The battery of a small tracked vehicle stands on two cross ribs and is held down by a strap. It needs a tray under it that keeps it from sliding sideways. One in each vehicle, 40 a year.

Datum: the pack's middle; x along the vehicle, y across.

- Pack: 150 mm along x, 260 along y, 95 high, 6 kg, in a soft plastic sleeve.
- The ribs are 44 mm wide over their bends. Their flat tops, 38 mm wide, have their middles at x = ±80.
- M5 studs rise from the ribs at x = ±91, y = ±35. The strap's feet, 100 mm wide, lie on the tray and share these studs and their nuts. The strap holds the pack along x.
- Cable clips stand on the ribs from y = ±141 outward.
- Jolts reach 5 g, so the pack pushes sideways with 300 N.
- Dry, inside a closed hull. Weight matters.

Only the sideways push is left to the tray, so it needs two upturned lips and a flat floor. I cut it from 1.5 mm aluminium 5052-H32, which bends without cracking and needs no paint in a dry hull.

The lips are 22 mm high and stand 263 mm apart inside. Centred, the pack has 1.5 mm at each end, and its lower edge just clears the bend's radius; a jolt slides it onto the radius, which is smooth. Left square, the sheet's cut edges could cut the sleeve at the lips' tops and along the floor's sides, which end flush with the pack. So I round them there to 0.5 mm, and the whole tray is deburred before the pack goes in. If all 300 N press near the top of a lip, 20 mm up, the bend sees 6 N m over 56 mm3, about 107 MPa, which the alloy bears. Outside, the lips end at y = ±133, 8 mm short of the cable clips.

In the middle the floor widens to 202 mm along x, over a width of 100 mm. These ears lie on the ribs under the strap's feet, and have four 5.5 mm holes for the studs. Thus the same four nuts hold tray and strap.

The part in build123d (millimetres):

```python
"""Battery tray. The origin lies under the pack's middle, on the tray's underside; z points up."""

from build123d import *

SIDES = (-1, 1)  # both ways from the middle, along x or y
HULL_T, HULL_R = 1.5, 1.5  # sheet and inside bend radius
EDGE_R = 0.5  # of the cut edges on which the pack's soft sleeve rubs
BATTERY = (150, 260, 95)
STRAP_W, STRAP_FOOT, TRAY_LIP = 100, 24, 22
STRAP_X = BATTERY[0] / 2 + 0.5 + HULL_T
STRAP_STUDS = [(k * (STRAP_X + 14), s * 35) for k in SIDES for s in SIDES]


def folded(points, t, r):
    """Section of a sheet whose outer face follows the points, with the metal on their left."""
    ways = [(Vector(b) - Vector(a)).normalized() for a, b in zip(points, points[1:])]
    lefts = [Vector(-w.Y, w.X) for w in ways]
    inner = [Vector(p) + (a + b) * t / (1 + a.dot(b)) for p, a, b in zip(points, lefts[:1] + lefts, lefts + lefts[-1:])]
    with BuildSketch(mode=Mode.PRIVATE) as section:
        with BuildLine():
            Polyline(*points, *inner[::-1], close=True)
        make_face()
        for a, b, p, q in zip(ways, ways[1:], points[1:], inner[1:]):
            for corner, radius in zip((Vector(p), q), (r + t, r) if a.cross(b).Z > 0 else (r, r + t)):
                fillet(section.vertices().sort_by_distance(corner)[0], radius)
    return section.sketch


end = BATTERY[1] / 2 + HULL_R + HULL_T
section = folded([(-end, TRAY_LIP), (-end, 0), (end, 0), (end, TRAY_LIP)], HULL_T, HULL_R)
with BuildPart() as tray:
    with BuildSketch(Plane.YZ):
        add(section)
    extrude(amount=BATTERY[0] / 2, both=True)
    tops, sides = tray.edges().filter_by(Axis.X).group_by(Axis.Z)[-1], tray.edges().filter_by(Axis.Y).group_by(Axis.Z)[1]
    fillet(tops + sides, EDGE_R)  # the lips' tops and the floor's sides, from where it runs on up the lips
    with BuildSketch():
        RectangleRounded(2 * (STRAP_X + STRAP_FOOT), STRAP_W, 5)
    extrude(amount=HULL_T)
    with Locations(*STRAP_STUDS):
        Hole(5.5 / 2)

result = tray.part
```
